Design the output member of a steering servo, 30,000 a year. Datum: its underside, z 0, on its axis.

- Driver: steel, 13 teeth, module 0.4, 20 degrees, shift +0.4, z 1.95 to 5.9, 10.8 mm away. Ratio 41:13.
- Bearings 6 x 10 x 3: the lower at z 0 to 3, its inner ring on a fixed post; the upper at z 8.6 to 11.6, its outer ring in the cover. An O-ring, 6 x 0.8, seals at z 12.2.
- A sensor shaft, 3 mm with flats 2 mm apart, comes up to z 5.8. It must be turned without thrust.
- A 14.5 mm wheel passes at z 5.9 to 8.1, 10.8 mm away.
- Top, z 13.5 to 16.5: spline of 23 teeth, 5.9 over 5.3 mm, and an M3 screw.
- Travel ±90 degrees. Cover lugs outside radius 5.2, from z 5.9 up, must stop it at ±96.
- At mid-travel the driver and the wheel lie towards -Y, the lugs' faces 111 degrees either side of +Y, the sensor's flats face X, and the horn lies at -29 degrees from +X. The cover's wall round the stop has a radius of 7.5 mm.
- 1.3 N m at stall; up to 173 N sideways at z 18.4.

Gear, shaft, spline, stop and sensor slot must keep their angles to each other, so they are one piece. All of them lie along the axis, which lets metal injection moulding form them in one pull. Moulding holds the slot's width only to some hundredths of a millimetre, too coarse for its 0.01 mm of play, so the slot is moulded slightly narrow. Afterwards the M3 hole is tapped, and the teeth are case-hardened with the slot stopped off, so that it stays soft enough to size. Hardening moves such fits, so only then is the slot sized with a punch and are the two bearing seats ground.

The lower bearing presses into a 14 mm hub under the teeth, which leaves a 2 mm wall. The upper inner ring is a slip fit on a 5.99 mm journal, so the gear lifts out by hand. At that bearing 173 N x 8.3 mm bends the drilled shaft to about 73 MPa.

Above the teeth the shaft narrows to 6.8 mm to pass the wheel. A 30-degree tab of radius 7.3 mm meets the lugs over 2.1 mm of radius. The slot is 2.01 mm wide and deeper than the sensor shaft reaches, so it turns that shaft and does not push it.

CAD program (build123d, mm):

```python
"""Output gear. Teeth, stop tab, spline and slot all lie along the mould's pull.
The part's underside is z 0; the heights from GEAR_1_Z to BOSS_Z, and OUTPUT_Z, count from the case's deck, 2 mm lower."""

from math import acos, cos, pi, radians, sin, tan
from typing import NamedTuple
from build123d import *

DRAFT = 0.5
LEAD_IN = 0.3


class Gear(NamedTuple):
    module: float
    teeth: int
    shift: float
    backlash: float = 0.02

    @property
    def pitch_d(self):
        return self.module * self.teeth

    @property
    def tip_d(self):
        return self.pitch_d + 2 * self.module * (1 + self.shift)

    @property
    def root_d(self):
        return self.tip_d - 4.5 * self.module


PRESSURE_ANGLE = 20
OUTPUT_WHEEL = Gear(0.4, 41, -0.4)
FLANGE_T = 0.3
END_PLAY = 0.05
FACE_GAP = 0.4
WHEEL_1_B, WHEEL_2_B, WHEEL_3_B, OUTPUT_B = 1.3, 1.5, 2.2, 3.6
GEAR_1_Z = FLANGE_T + END_PLAY
WHEEL_2_Z = GEAR_1_Z + WHEEL_1_B + FACE_GAP
GEAR_3_Z = WHEEL_2_Z + WHEEL_2_B + FACE_GAP
OUTPUT_TOP = GEAR_3_Z - END_PLAY + OUTPUT_B  # upper face of the output gear's teeth
WHEEL_3_Z = OUTPUT_TOP + FACE_GAP
TRAIN_TOP = WHEEL_3_Z + WHEEL_3_B
BOSS_Z = TRAIN_TOP + FACE_GAP  # underside of the bosses in the cover
BEARING_BORE, BEARING_D, BEARING_B = 6, 10, 3  # MR106ZZ
OUTER_RING_BORE = 8.8
SHIELD_INSET = 0.2
RING_PRESS = 0.006
JOURNAL_PLAY = 0.01
OUTPUT_Z = 2  # underside of the output gear and of the lower bearing
OUTPUT_FACE = OUTPUT_TOP - OUTPUT_Z
OUTPUT_HUB_D, OUTPUT_HUB_H = 14, OUTPUT_FACE - OUTPUT_B
SHOULDER_D, SHOULDER_H, JOURNAL_H, OUTPUT_H = 6.8, BOSS_Z - OUTPUT_Z, 13.5, 16.5
SPLINE_TEETH, SPLINE_D, SPLINE_ROOT_D, SPLINE_LAND = 23, 5.9, 5.3, 0.15
SPLINE_CHAMFER = 0.3
SLOT_PLAY, SLOT_L, SLOT_H = 0.01, 4.2, 3  # slides on the potentiometer's flats: it turns them and passes on no thrust
THREAD_D = 3
THREAD_DRILL = 2.5
THREAD_H = 6
THREAD_DRILL_H = 7.5
TAB_R, TAB_ANGLE = 7.3, 30  # the stop on the output gear
HORN_ANGLE = -29
POT_FLATS = 2


def level(z):
    return Plane.XY.offset(z)


def polar(radius, angle):
    return radius * cos(angle), radius * sin(angle)


def flank_angle(gear, radius):
    """Half of the angle that a tooth fills at this radius."""
    alpha = radians(PRESSURE_ANGLE)
    roll = acos(min(1, gear.pitch_d / 2 * cos(alpha) / radius))
    at_pitch = (pi / 2 + 2 * gear.shift * tan(alpha) - gear.backlash / gear.module) / gear.teeth
    return at_pitch + (tan(alpha) - alpha) - (tan(roll) - roll)


def gear_sketch(gear, top_d=None, inset=0):
    """Involute teeth, one of them on +x. top_d cuts their tips down; inset shrinks the outline for a press fit."""
    root, tip = gear.root_d / 2, (top_d or gear.tip_d) / 2
    base = max(root, gear.pitch_d / 2 * cos(radians(PRESSURE_ANGLE)))
    pitch = 2 * pi / gear.teeth
    with BuildSketch() as sketch:
        with BuildLine():
            for k in range(gear.teeth):
                def on_flank(radius, side, k=k):
                    return polar(radius - inset, k * pitch + side * (flank_angle(gear, radius) - inset / radius))

                for side in (-1, 1):
                    if root < base:
                        Line(on_flank(root, side), on_flank(base, side))
                    ThreePointArc(*[on_flank(r, side) for r in (base, (base + tip) / 2, tip)])
                ThreePointArc(on_flank(tip, -1), on_flank(tip, 0), on_flank(tip, 1))
                ThreePointArc(on_flank(root, 1), polar(root - inset, (k + 0.5) * pitch), on_flank(root, -1, k + 1))
        make_face()
    return sketch.sketch


def spline_sketch(play=0, turn=0):
    """The serration that joins output and horn."""
    corners, pitch = [], 2 * pi / SPLINE_TEETH
    root, tip = (SPLINE_ROOT_D + play) / 2, (SPLINE_D + play) / 2
    for k in range(SPLINE_TEETH):
        at, top, foot = radians(turn) + k * pitch, SPLINE_LAND / 2 / tip, pitch / 2 - SPLINE_LAND / 2 / root
        corners += [polar(root, at - foot), polar(tip, at - top), polar(tip, at + top), polar(root, at + foot)]
    with BuildSketch() as sketch:
        Polygon(*corners, align=None)
    return sketch.sketch


def round_body(profile):
    """A solid about z from its (diameter, z) corners."""
    with BuildPart() as body:
        with BuildSketch(Plane.XZ):
            Polygon(*[(d / 2, z) for d, z in profile], align=None)
        revolve(axis=Axis.Z)
    return body.part


def spline_end():
    with BuildPart() as end:
        extrude(level(JOURNAL_H) * spline_sketch(turn=HORN_ANGLE), amount=OUTPUT_H - JOURNAL_H)
        add(round_body([(0, JOURNAL_H), (SPLINE_D + 0.2, JOURNAL_H), (SPLINE_D + 0.2, OUTPUT_H - SPLINE_CHAMFER - 0.2),
                        (SPLINE_ROOT_D - 0.2, OUTPUT_H), (0, OUTPUT_H)]), mode=Mode.INTERSECT)
    return end.part


journal, seat = BEARING_BORE - JOURNAL_PLAY, BEARING_D - RING_PRESS
floor = BEARING_B + SHIELD_INSET
with BuildPart() as gear:
    extrude(level(OUTPUT_HUB_H) * Rot(0, 0, 90) * gear_sketch(OUTPUT_WHEEL), amount=OUTPUT_B)
    add(round_body([(0, 0), (OUTPUT_HUB_D, 0), (OUTPUT_HUB_D, OUTPUT_FACE - 1), (SHOULDER_D, OUTPUT_FACE - 1), (SHOULDER_D - 0.05, SHOULDER_H), (journal, SHOULDER_H),
                    (journal, JOURNAL_H - LEAD_IN), (SPLINE_D + 0.02, JOURNAL_H), (0, JOURNAL_H)]))
    add(spline_end())
    with BuildSketch(level(OUTPUT_FACE)):
        with BuildLine():
            tab_end = CenterArc((0, 0), TAB_R, 90 - TAB_ANGLE / 2, TAB_ANGLE)
            Polyline(tab_end @ 1, (0, 0), tab_end @ 0)
        make_face()
    extrude(amount=TRAIN_TOP - OUTPUT_TOP, taper=DRAFT)
    # Seat of the lower bearing, relieved over its inner ring
    add(round_body([(0, 0), (seat + 0.4, 0), (seat, LEAD_IN), (seat, BEARING_B), (OUTER_RING_BORE, BEARING_B), (OUTER_RING_BORE, floor), (0, floor)]), mode=Mode.SUBTRACT)
    with BuildSketch(level(floor)):
        SlotOverall(SLOT_L, POT_FLATS + SLOT_PLAY, rotation=90)
    extrude(amount=SLOT_H, mode=Mode.SUBTRACT)
    chamfer(gear.faces().filter_by(Plane.XY).filter_by_position(Axis.Z, floor - 0.01, floor + 0.01)[0].inner_wires()[0].edges(), LEAD_IN)
    with Locations((0, 0, OUTPUT_H)):
        CounterBoreHole(THREAD_DRILL / 2, THREAD_D / 2, THREAD_H, THREAD_DRILL_H)

result = gear.part
```
